A breaker's switching shaft turns 50° in two die-cast brackets, and one of these lines the right-hand end of each bracket's bore. The bore is 22 mm in diameter and 26 mm long, and a matching liner enters from the other end; the shaft's journal is 17.94 mm, and in one of the brackets its 20 mm shoulder comes against the liner endways. From the shaft's axis, the bracket's side face reaches 14.5 mm forward, 16 mm back, 14 mm down and 33.5 mm up, with both front corners sloping away; the bracket's back stands in a recess of the housing, which leaves 2.7 mm free beside that face up to 20.7 mm above the axis, and 0.5 mm higher up; a short circuit presses the shaft on each liner with 2 kN for milliseconds, nobody greases it regularly, and 40,000 are needed a year.

Short swings and little maintenance suit an oil-soaked bush, so I press it from bronze powder, sinter it and fill it with oil. The shape has to leave the press straight, which a sleeve with a flat flange does.

The sleeve is 11 mm long. Two of them leave 4 mm free in the middle of the 26 mm bore, as room for grease. Its outside is 22.08 mm, a press fit, and its bore 18.1 mm, which leaves the journal room to run. The wall is 2 mm. A square edge on the sleeve's leading end, 0.04 mm a side too big for the bracket's bore, would shave the casting on its way in. So that end has a 0.5 mm chamfer round its outside, and enters the bore with 0.46 mm to spare a side.

2 kN on 18 x 11 mm is 10 MPa, which is modest for a slow bronze bearing.

The 2 mm flange takes the shaft's shoulder, so steel never rubs on the casting. Its outline follows the bracket's side face up to 20 mm above the axis, just below where the housing's recess narrows, with the front corners cut to much the same slopes, and all corners have a 1 mm radius.

CAD program (OpenSCAD, mm):

```openscad
// Right bearing liner. An oil-soaked bush for the right-hand end of a bracket's bore; the flange lies on the bracket's side face.
// x runs to the back, y up and z to the right along the shaft; the origin is on the shaft's axis, in the plane of that face.

$fn = 96;

BUSH_TIGHT = 0.08;
OVER = 0.1;  // the bore is so much over the journal's nominal size
END_D = 18;
BEARING_BORE = 22;
LINER_LONG = 11;
LINER_LEAD = 0.5;  // chamfer that leads the sleeve into the bracket's bore
LINER_FLANGE = 2;
LINER_TOP = 20;
LINER_OUTLINE = [[-14.5, -7], [-4, -13], [14, -13], [14, LINER_TOP], [-5, LINER_TOP], [-14.5, 11]];  // from the shaft's middle
CORNER_R = 1;
eps = 0.01;

// A polygon with its outer corners rounded.
module profile(corners, radius) {
    offset(r = radius)
        offset(delta = -radius)
            polygon(corners);
}

module liner() {
    difference() {
        union() {
            linear_extrude(LINER_FLANGE)
                profile(LINER_OUTLINE, CORNER_R);
            translate([0, 0, -LINER_LONG])
                hull() {
                    cylinder(d = BEARING_BORE + BUSH_TIGHT - 2 * LINER_LEAD, h = LINER_LONG);
                    translate([0, 0, LINER_LEAD])
                        cylinder(d = BEARING_BORE + BUSH_TIGHT, h = LINER_LONG - LINER_LEAD + eps);
                }
        }
        translate([0, 0, -LINER_LONG - eps])
            cylinder(d = END_D + OVER, h = LINER_LONG + LINER_FLANGE + 2 * eps);
    }
}

liner();
```
